The springs and magnet of a vibrating bowl drive need protection from dust and fingers. They stand on a round iron base whose raised ring, 157.8 mm across and 12 mm high, has three M3 threads in its side at 30, 90 and 150 degrees, 6 mm above the base's face. Everything inside stays within 150 mm diameter. The vibrating bowl's flat underside is 101 mm above the same face; it moves by a few tenths of a millimetre and must never be touched. Twenty drives are built a year, each with one of these.

Nothing loads this piece, so it can be thin. Spinning or drawing a shell would need a tool that 20 a year do not pay for, and boring a tube out to 1 mm wastes most of it. I roll a strip of 1 mm DC01 steel, about 500 mm long, and weld it along one seam.

The shell is 160 mm outside and 158 inside, so the base's ring centres it with 0.1 mm all round. Three 3.4 mm holes meet the ring's threads. The nearest is 42 mm round from the seam.

At 100 mm high it stops 1 mm below the bowl, and it stands 4 mm clear of the moving parts inside. The 1 mm gap under the bowl keeps fingers out without a lid. Both rims have their edges broken by 0.2 mm, since a hand meets them when the cover is lifted off.

CAD program (CadQuery, mm):

```python
"""Drive cover."""

import cadquery as cq

CLEARANCE = {2: 2.4, 2.5: 2.9, 2.9: 3.2, 3: 3.4, 4: 4.5, 5: 5.5, 6: 6.6, 8: 9, 10: 11}
SHEET_BREAK = 0.2  # brushed on the open edges of thin sheet

COVER_D, COVER_H, COVER_T, COVER_SEAM = 160, 100, 1, 0.4
RIM_H = 12
COVER_SCREW_D = 3

cover = (
    cq.Workplane("XY")
    .circle(COVER_D / 2)
    .circle(COVER_D / 2 - COVER_T)
    .extrude(COVER_H)
    .edges("%CIRCLE")
    .chamfer(SHEET_BREAK)
)

# welded seam
seam = cq.Workplane("XY").box(COVER_D, COVER_SEAM, COVER_H, centered=(False, True, False))
cover = cover.cut(seam.translate((-COVER_D, 0, 0)))

screw_hole = (
    cq.Workplane("YZ", origin=(COVER_D / 2, 0, RIM_H / 2))
    .circle(CLEARANCE[COVER_SCREW_D] / 2)
    .extrude(-(COVER_T + 0.1))
)
for k in range(3):
    cover = cover.cut(screw_hole.rotate((0, 0, 0), (0, 0, 1), 30 + 60 * k))

result = cover
```
